Job: trim the gap round a robot's sensor turret and hold the turret's rocking guard down.

Datum: turret axis, front toward -y, z = 0 on the shell's top face.
- Shell hole: radius 38.6. Screw bosses for 2.2 mm countersunk screws at (±36, -28.5) and (17, 41), tops at z -1.6. The shell will be recessed to suit.
- Top panel: lies on z 0, 2.5 thick, hole radius 40.8. It covers everything outside that.
- Guard: collar radius 36.6. It rocks back 1.2° on two 4 mm pivots, centred at y -22.5, z -3.7, from x ±31.3 to ±37. The shell carries them from below only. A 16 mm wide tail at the rear is sprung upward with 1 N, and needs a stop at z -1.6.

When the robot wedges itself under furniture, each pivot lifts with about 3 N.

Quantity: 50,000 a year.

One moulding does three jobs: it covers the gap, caps the pivots and stops the tail.

The visible ring runs from radius 37.3 to 40.5. That leaves 0.7 mm to the collar, enough for a rock of 1.2°, and 0.3 mm to the top panel. A spigot of radius 38.5 drops into the shell's hole and centres it; its lower face, at z -1.6, is the tail's stop.

Three ears, 1.6 mm thick, reach out to the screws. The front two pass over the pivots with 0.1 mm of room, so they hold the guard down without pinching it. Each screw is within 7 mm of its pivot, so 3 N hardly bends the ear. Ears and countersunk heads end level with the shell and vanish under the top panel.

ABS is enough for such loads. All faces open along the axis, so a two-plate mould makes it, gated on the hidden rear ear.

CAD program (FreeCAD, mm):

```python
"""Turret ring, about the turret's axis. Here z counts from the floor: the shell's top face, z = 0 in the brief, lies at PANEL, 74.5."""

import FreeCAD as App
import Part
from FreeCAD import Vector
from math import acos, atan2, cos, hypot, pi, sin

SKIN = 2.5
SIDES = (1, -1)  # left, right
SMALL_CLEAR = 2.5
SMALL_SUNK_HEAD = 4.2
TOP = 77
PANEL = TOP - SKIN
RING_R = (37.3, 40.5)
TURRET_HOLE_R = 38.6
RING_Z = 72.9
ROCKER_Y = -22.5
RING_SCREWS = [(36, -28.5), (-36, -28.5), (17, 41)]


def link(a, b, z):
    """Two circles (x, y, radius) and the tangents between them, as a face at height z."""
    way, spread = atan2(b[1] - a[1], b[0] - a[0]), acos((a[2] - b[2]) / hypot(b[0] - a[0], b[1] - a[1]))
    on = lambda c, angle: Vector(c[0] + c[2] * cos(angle), c[1] + c[2] * sin(angle), z)
    edges = [
        Part.Arc(on(a, way + spread), on(a, way + pi), on(a, way - spread)).toShape(),
        Part.LineSegment(on(a, way - spread), on(b, way - spread)).toShape(),
        Part.Arc(on(b, way - spread), on(b, way), on(b, way + spread)).toShape(),
        Part.LineSegment(on(b, way + spread), on(a, way + spread)).toShape(),
    ]
    return Part.Face(Part.Wire(edges))


def turned(*profile):
    """The profile (radius, z) revolved about the z axis. Its seam lies at the rear."""
    points = [Vector(0, r, z) for r, z in profile]
    face = Part.Face(Part.makePolygon(points + points[:1]))
    return face.revolve(Vector(0, 0, 0), Vector(0, 0, 1), 360)


def countersinks(points, face, way, head, clear, depth):
    """Holes for countersunk screws, from a face that looks along z (way 1) or against it."""
    cone = (head - clear) / 2
    hole = turned((0, face), (head / 2, face), (clear / 2, face - way * cone), (clear / 2, face - way * depth), (0, face - way * depth))
    return [hole.translated(Vector(x, y, 0)) for x, y in points]


def ring_ears(start, end):
    """The turret ring's three ears, about the turret's axis; the front two cover the guard's trunnions."""
    roots = [(s * 33.5, ROCKER_Y) for s in SIDES] + [(0.8 * RING_SCREWS[2][0], 0.8 * RING_SCREWS[2][1])]
    return [link((*root, 4.6), (*screw, 3.6), start).extrude(Vector(0, 0, end - start)) for root, screw in zip(roots, RING_SCREWS)]


inner, outer = RING_R
trim = turned((inner, RING_Z), (TURRET_HOLE_R - 0.3, RING_Z), (TURRET_HOLE_R - 0.08, RING_Z + 0.4), (TURRET_HOLE_R - 0.08, PANEL), (outer, PANEL),
              (outer, TOP - 0.2), (outer - 0.8, TOP + 0.3), (inner + 0.6, TOP + 0.3), (inner + 0.1, TOP - 0.2))
# The seam runs through the rear ear, so that it splits no face beside it
trim = trim.rotated(Vector(0, 0, 0), Vector(0, 0, 1), -22.5)

bore = Part.makeCylinder(inner + 0.3, PANEL - RING_Z + 2, Vector(0, 0, RING_Z - 1))
ears = [ear.cut(bore) for ear in ring_ears(RING_Z, PANEL)]
trim = trim.multiFuse(ears).removeSplitter()
trim = trim.cut(countersinks(RING_SCREWS, PANEL, 1, SMALL_SUNK_HEAD, SMALL_CLEAR, PANEL - RING_Z))

result = trim
Part.show(result)
```
